Four cable loops roll inside the round base of a welding robot as its head turns ±180 degrees, and this part must keep them apart. Heights are from the drum's flat floor, angles anticlockwise from the front about the turning axis. The loops run at radii 117.5, 133.5, 153 and 170 mm and are 13, 17, 14 and 12.5 mm thick; their lower legs are tied down at 222 degrees, over two M4 threads 42 mm apart, centred at radius 142. Their bends roll from 233 through 323 to 87 degrees, and elsewhere the upper legs need support from below. Room lies between a pedestal of radius 90 and a wall of radius 177, under ribs on the head that sweep past at 134 mm. The harnesses leave from the tie toward the rear, and a 10 mm drain hose leaves the pedestal at 180 degrees, 38 mm up. It carries only the cables' weight and rubbing; 1,500 are needed a year.

The cables rub on this part at every turn, so it is polypropylene. At 1,500 a year one moulding can join floor, walls and shelf.

Four walls make the lanes. They taper by 0.6 degrees a side, from 3.8 mm at the floor to 1.2 mm at the top, 125 mm up. The second lane is 17.7 mm wide at its floor for the 17 mm loop. The first is 13.6 mm wide for the 13 mm loop, but it is centred at radius 113, not 117.5: the loops at 117.5 and 133.5 mm leave only 1 mm between them, and the second wall from the inside, at radius 122, stands 3.9 mm into a loop at 117.5. Before the part is made, the loops' designer must therefore lay the innermost loop's lower leg at 113 mm from 240 degrees on, where the walls start; its tie and its upper leg stay at 117.5 mm. On its way from the tie the loop leans on the second wall's end, so that end is a round post, 4.6 mm across at the floor and 2 mm at the top. Beside the post the first two lanes are still 13.2 and 17.3 mm wide. The outermost loop runs against glide tape on the drum, which saves a wall.

No bend passes between 87 and 233 degrees, so a shelf stands from 104 to 206 degrees. Its top is at 132 mm, 2 mm below the head's ribs. The harnesses pass beneath it through its open outer side and a door in its end, and the drain hose crosses a gap in its inner wall. Shelf ends and door edges lean 4 degrees, so that the mould's halves shut on each other and no slides are needed. The floor ring is 2.5 mm thick and is held by the screws of the cable tie.

The part in build123d (millimetres):

```python
"""Loop trough, as it stands in the drum: z = 0 lies 12 mm below the drum's floor, and x points to the front."""

import math
from collections import namedtuple
from build123d import *

DRAFT = 1.5
LEAD_IN = 0.5
PITCH = {3: 0.5, 4: 0.7, 5: 0.8, 6: 1, 8: 1.25, 10: 1.5, 12: 1.75, 16: 2}
CLEARANCE = {3: 3.4, 4: 4.5, 5: 5.5, 6: 6.6, 8: 9, 10: 11, 12: 13.5, 16: 18}
DRUM_FLOOR = 12
LOOP_RADIUS, LOOP_ANGLE = 142, 222  # where the rolling cable loops are clamped
DIVIDERS, DIVIDER_TOP, DIVIDER_EDGE = (122, 143.5, 162.5), 137, 1.2  # the trough's walls between them
TROUGH, TROUGH_DRAFT = (103, 173.5), 0.6  # its inner wall and its rim
SHUT_OFF = 4  # the lean of the shelf's ends and of its doors' edges, where the mould's halves shut on each other
CABLE_DOOR = (108, 110)  # its inner radius on the floor, and its top
SHELF, SHELF_TOP, DIVIDER_START = (104, 206), 144, 240  # where no bend ever rolls, a shelf carries the loops' upper legs
GLIDE = 2.5
TIE_BAR_PITCH = 42
END_BEAD = 0.4  # by which the round end of a wall stands out on each side
WAYS = {"+X": ((1, 0, 0), (0, 1, 0)), "-X": ((-1, 0, 0), (0, -1, 0)), "+Y": ((0, 1, 0), (-1, 0, 0)),
        "-Y": ((0, -1, 0), (1, 0, 0)), "+Z": ((0, 0, 1), (1, 0, 0)), "-Z": ((0, 0, -1), (-1, 0, 0))}
Seat = namedtuple("Seat", "way level circles high fit", defaults=[False])  # a milled floor and the room above it
Holes = namedtuple("Holes", "way level points d deep kind", defaults=["drill"])  # kinds: drill, tap, ream, spot


def on(way, level, at=(0, 0)):
    """The place at (u, v) on a face, with its z along the way."""
    axis = "XYZ".index(way[1])
    return Plane((*at[:axis], level, *at[axis:]), x_dir=WAYS[way][1], z_dir=WAYS[way][0]).location


def polar(radius, angle, at=(0, 0)):
    return at[0] + radius * math.cos(math.radians(angle)), at[1] + radius * math.sin(math.radians(angle))


def oblong(u0, u1, v0, v1, r):
    return [(u0 + r, v0 + r, r), (u1 - r, v0 + r, r), (u1 - r, v1 - r, r), (u0 + r, v1 - r, r)]


def seen_from(way, circles):
    """An outline in the coordinates of the face that looks that way."""
    return circles if sum(WAYS[way][1]) > 0 else [(-u, v, r) for u, v, r in circles[::-1]]


def outline(circles):
    """The face inside a chain of circles."""
    pairs = list(zip(circles, circles[1:] + circles[:1]))
    with BuildSketch() as sketch:
        if len(circles) == 1:
            with Locations(circles[0][:2]):
                Circle(circles[0][2])
        else:
            normals = [math.degrees(math.atan2(b[1] - a[1], b[0] - a[0]) - math.acos((a[2] - b[2]) / math.dist(a[:2], b[:2]))) for a, b in pairs]
            with BuildLine():
                for (a, b), before, after in zip(pairs, normals[-1:] + normals, normals):
                    turn = (after - before) % 360 if a[2] > 0 else -((before - after) % 360)
                    ThreePointArc(*(polar(a[2], before + turn * part, a) for part in (0, 0.5, 1)))
                    Line(polar(a[2], after, a), polar(b[2], after, b))
            make_face()
    return sketch.face()


def prism(way, level, circles, high, draft=0, edge=0):
    """An outline extruded from a level, with draft and a rounded top edge."""
    face = outline(seen_from(way, circles))
    with BuildPart() as part:
        extrude(face, high, taper=draft)
        if edge:
            fillet(part.faces().sort_by(Axis.Z)[-1].edges(), edge)
    return part.solid().moved(on(way, level))


def turned(axis, profile, at=(0, 0)):
    """A closed profile revolved about an axis; a third number rounds that corner."""
    with BuildPart() as part:
        with BuildSketch(Plane.XZ) as sketch:
            with BuildLine():
                Polyline([point[:2] for point in profile], close=True)
            make_face()
            for point in profile:
                if len(point) > 2:
                    fillet(sketch.vertices().sort_by_distance((*point[:2], 0))[0], point[2])
        revolve(axis=Axis.Z)
    return part.solid().moved(on("+" + axis, 0, at))


def cutters(cuts):
    """The solids that seats and holes take away. A seat that fits has a lead-in; a tapped hole is drilled three pitches deeper."""
    solids = []
    for cut in cuts:
        if isinstance(cut, Holes):
            r, profile = cut.d / 2, [(0, -cut.deep)]
            if cut.kind == "tap":
                core, floor = r - PITCH[cut.d] / 2, -cut.deep - 3 * PITCH[cut.d]
                profile = [(core, -cut.deep), (core, floor), (0, floor)]
            hole = turned("Z", [(0, 0), (r, 0), (r, -cut.deep), *profile])
            solids += [hole.moved(on(cut.way, cut.level, point)) for point in cut.points]
        elif cut.fit:
            r = cut.circles[0][2]
            bore = turned("Z", [(0, 0), (r, 0), (r, cut.high - LEAD_IN), (r + LEAD_IN, cut.high), (0, cut.high)])
            solids.append(bore.moved(on(cut.way, cut.level, cut.circles[0][:2])))
        else:
            solids.append(prism(cut.way, cut.level, cut.circles, cut.high))
    return solids


def machine(cuts):
    """Takes the seats, one by one, and then the holes out of the part that is being built."""
    for seat in cutters(cut for cut in cuts if isinstance(cut, Seat) or cut.kind == "spot"):
        add(seat, mode=Mode.SUBTRACT)
    holes = cutters(cut for cut in cuts if isinstance(cut, Holes) and cut.kind != "spot")
    if holes:
        add(holes, mode=Mode.SUBTRACT)


LOOP_SCREWS = [polar(side * TIE_BAR_PITCH / 2, LOOP_ANGLE + 90, polar(LOOP_RADIUS, LOOP_ANGLE)) for side in (-1, 1)]


def sector(profile, start, finish):
    """A profile revolved about Z from one angle to another."""
    with BuildPart() as part:
        with BuildSketch(Plane.XZ.rotated((0, 0, start))):
            Polygon(*profile, align=None)
        revolve(axis=Axis.Z, revolution_arc=(finish - start) % 360)
    return part.part


def lane_wall(radius, foot, tip):
    edge = DIVIDER_EDGE / 2
    root = edge + abs(tip - foot) * math.tan(math.radians(TROUGH_DRAFT))
    return [(radius - root, foot), (radius + root, foot), (radius + edge, tip), (radius - edge, tip)]


def wall_end(radius, foot, tip):
    """A round post at the start of a lane's wall, with the wall's draft, for a loop that leans on it."""
    side = [(r + END_BEAD, z) for r, z in lane_wall(0, foot, tip)[1:3]]
    return turned("Z", [(0, foot), *side, (0, tip)], polar(radius, DIVIDER_START))


def leaning_sector(angles, radii, drafts, top):
    """A sector that rises from the drum's floor. Its ends lean in by SHUT_OFF, its inner and outer face by their drafts."""
    with BuildPart() as block:
        for z in (DRUM_FLOOR, top):
            ends, inner, outer = ((z - DRUM_FLOOR) * math.tan(math.radians(draft)) for draft in (SHUT_OFF, *drafts))
            start, finish = (angle + side * math.degrees(ends / LOOP_RADIUS) for angle, side in zip(angles, (1, -1)))
            with BuildSketch(Plane.XY.offset(z)):
                with BuildLine():
                    near, far = (CenterArc((0, 0), r, start, finish - start) for r in (radii[0] + inner, radii[1] - outer))
                    Line(near @ 0, far @ 0)
                    Line(near @ 1, far @ 1)
                make_face()
        loft(ruled=True)
    return block.part


def trough_rooms():
    """The room under the shelf, open to the rear; the harnesses come out at its end, and the drain hose passes its inner wall."""
    wall, flare = math.degrees(GLIDE / LOOP_RADIUS), (SHELF_TOP - DRUM_FLOOR) * math.tan(math.radians(SHUT_OFF))
    room = leaning_sector((SHELF[0] + wall, SHELF[1] - wall), (TROUGH[0] + GLIDE, TROUGH[1] + flare + GLIDE), (DRAFT, SHUT_OFF), SHELF_TOP - GLIDE)
    cables = leaning_sector((SHELF[1] - 10, SHELF[1] + 1), (CABLE_DOOR[0], TROUGH[1] + flare), (SHUT_OFF, SHUT_OFF), CABLE_DOOR[1])
    drain = prism("+Z", DRUM_FLOOR, oblong(-TROUGH[0] - 18, -TROUGH[0] + 12, -26, 22, 8), 80, SHUT_OFF)
    return [room, cables, drain]


inner, outer = (radius - 0.5 for radius in TROUGH)
with BuildPart() as trough:
    add(leaning_sector(SHELF, TROUGH, (DRAFT, 0), SHELF_TOP))
    add(sector([(inner, DRUM_FLOOR), (outer, DRUM_FLOOR), (outer, DRUM_FLOOR + GLIDE), (inner, DRUM_FLOOR + GLIDE)], SHELF[1] - 0.5, SHELF[0] + 0.5))
    add(trough_rooms(), mode=Mode.SUBTRACT)
    add([sector(lane_wall(radius, DRUM_FLOOR, DIVIDER_TOP), DIVIDER_START, SHELF[0] - 3) for radius in (TROUGH[0] + 1.6, *DIVIDERS)])
    add(wall_end(DIVIDERS[0], DRUM_FLOOR, DIVIDER_TOP))  # the innermost loop comes from the tie at 117.5 and runs on at 113
    machine([Holes("+Z", DRUM_FLOOR + GLIDE, LOOP_SCREWS, CLEARANCE[4], GLIDE)])

result = trough.part
```
